A glass display cabinet has a level bar at the foot and the head of its back wall. Sizes are in mm from the edge where the bar's two outside faces would meet.

- Span 245 between corner pieces 30 square, whose outer edge is rounded to 22 radius.
- Hold two 4 mm panes at right angles, each centred 7 from one outside face. Their soft linings are 6 wide and 8 deep; a 0.7 barb on the outer side, 1.3 below the mouth, must hook in.
- At each end take a leg 12 wide, 6 thick and 36.5 long, centred at 22 and 1.5 under an inner face. M5×8 screws with 11.8 heads hold it, 11 and 29 from the end.
- Carry 70 N on one lining.
- Share the section with bars whose other inner face takes 3.5 tapping screws at 18 and an 8 mm bush, 4 long, at 15.7.
- 20,000 a year.

A constant section with grooves and a slot suits extrusion: aluminium 6063-T6, sawn square at 245 mm and anodised against daily wiping.

Each groove is 6 mm wide and 8 mm deep. From 1.2 mm below the mouth it widens outward by 2.2 mm, which gives the lining's barb a lip to hook behind. That leaves a 1.8 mm outer wall. With 70 N along it, this sees 70 × 5.4 / 132, about 3 MPa.

The legs slide into a T-slot 12.4 mm wide and 7 mm deep with a 5.5 mm mouth. The screws squeeze its 1.5 mm lips between head and leg, so the rail needs no holes.

The rest is hollow, with walls from 1.2 mm. Only the second inner face has a 4 mm wall, for the bush and tapping screws of the bars that share the section. The hollow behind it is 9.1 mm wide, so both pass between groove and slot.

The model, in CadQuery:

```python
"""Back rail."""

import cadquery as cq

WIDTH = 305
EDGE_R = 0.4
BAR, BAR_R = 30, 22
WALL, LIP, OUTER_LIP = 1.2, 1.5, 1.8
LAND = 4  # the thick wall, for tapping screws and bushes in the bars that share the section
GROOVE_AT, GROOVE_W = 7, 6
GROOVE_DEEP, GROOVE_LEDGE = 8, 2
SLOT_AT, SLOT_W = 22, 5.5
TEE_W, TEE_DEEP = 12.4, 7
CROSS_L = WIDTH - 2 * BAR
FROM_X = (False, True, True)
FROM_CORNER = (False, False, True)


def block(x, y, width, height, length, centered=FROM_CORNER):
    """Block along the bar, placed by its corner or by the middle of its low-x side."""
    return cq.Workplane("XY", origin=(x, y, 0)).box(width, height, length, centered=centered)


def bar(length):
    """Round-backed hollow profile with two glass grooves and one T-slot."""
    floor, tee_floor = BAR - GROOVE_DEEP, BAR - LIP - TEE_DEEP
    side = GROOVE_AT + GROOVE_W / 2 + WALL
    hollow = (
        block(WALL, WALL, BAR - 2 * WALL, BAR - WALL - LAND, length)
        .edges("|Z")
        .edges("<(1,1,0)")
        .fillet(BAR_R - WALL)
        .cut(block(floor - WALL, 0, side, side, length))
        .cut(block(0, floor - WALL, side, side, length))
        .cut(block(tee_floor - WALL, SLOT_AT, BAR, TEE_W + 2 * WALL, length, FROM_X))
    )
    # relief behind the outer lip
    relief = block(
        floor + GROOVE_LEDGE, OUTER_LIP, GROOVE_DEEP - GROOVE_LEDGE - WALL, GROOVE_W, length
    )
    groove = block(floor, GROOVE_AT, GROOVE_DEEP, GROOVE_W, length, FROM_X).union(relief)
    return (
        block(0, 0, BAR, BAR, length)
        .edges("|Z")
        .edges("<(1,1,0)")
        .fillet(BAR_R)
        .cut(hollow)
        .cut(groove)
        .cut(groove.mirror((1, -1, 0)))
        .cut(block(tee_floor, SLOT_AT, TEE_DEEP, TEE_W, length, FROM_X))
        .cut(block(tee_floor, SLOT_AT, BAR, SLOT_W, length, FROM_X))
        .edges("|Z")
        .filter(lambda e: e.Center().x + e.Center().y > BAR_R + EDGE_R)
        .fillet(EDGE_R)
    )


length = CROSS_L

result = bar(length)
```
